Before the drive may start, a proximity switch must report that the ring gear is in mesh. It watches the nose of the lift arm, which rises and sinks with the ring. Design the holder for this switch.

Heights count from the underside of the bed, a plate 25 mm thick; depths count from its straight front edge. That edge has two M6 threads, 24 mm apart, at 12.5 mm height. The arm's nose lies 37 mm behind the edge and spans 85 to 100 mm at working height. The signal must last until the ring is 3 mm lower, and also hold 5 mm higher.

The switch is M12 x 1, 50 mm long, with two 17 mm nuts and a range of 4 mm. A hand servicing the jack below may knock the holder with 50 N. Oil mist is possible. We build 60 machines a year.

The switch has to lose the arm after 3 mm of sinking. Its hole is therefore at 97 mm: the arm's top edge, at 100 mm in working position, is then level with the switch's axis.

A flat upright on the bed's front edge reaches that height without a bend. It is laser-cut from 4 mm S235, tumbled and zinc-plated. Two 6.6 mm holes match the bed's threads. The 12.5 mm hole lets the switch slide through, so its two nuts set the gap to the arm.

The plate is 44 mm wide and 114 mm high, which gives the nuts a full seat. An outward knock of 50 N at the switch, 84.5 mm above the screws, bends it at their holes with 51 MPa and moves it about 0.2 mm, little against a range of 4 mm.

The model, in CadQuery:

```python
"""Switch plate. Stands on the bed's front edge, and holds the ring switch before the lift arm.
Drawn lying flat: Y is the height over the bed's underside, and z = 0 lies against the bed's edge.
BED_Z, the bed's underside, and SLEEVE_Z, the top of the lift arm, are heights above the floor."""

import cadquery as cq

CLEAR = {3: 3.4, 4: 4.5, 5: 5.5, 6: 6.6, 8: 9, 10: 11, 12: 13.5, 16: 17.5}

BED_Z = 500
BED_T = 25
COUNT_HOLE = 12.5
SLEEVE_Z = 600
MESH_DROP = 3
RING_SWITCH_H, SWITCH_PLATE, SWITCH_PLATE_T, SWITCH_PLATE_SCREWS = SLEEVE_Z - MESH_DROP - BED_Z, (44, 114), 4, [(x, BED_T / 2) for x in (-12, 12)]

result = (
    cq.Workplane("XY")
    .center(0, SWITCH_PLATE[1] / 2)
    .rect(*SWITCH_PLATE)
    .extrude(SWITCH_PLATE_T)
    .edges("|Z")
    .fillet(5)
    .faces(">Z")
    .workplane(origin=(0, 0, SWITCH_PLATE_T))
    .pushPoints(SWITCH_PLATE_SCREWS)
    .hole(CLEAR[6])
    .faces(">Z")
    .workplane(origin=(0, 0, SWITCH_PLATE_T))
    .pushPoints([(0, RING_SWITCH_H)])
    .hole(COUNT_HOLE)
)
```
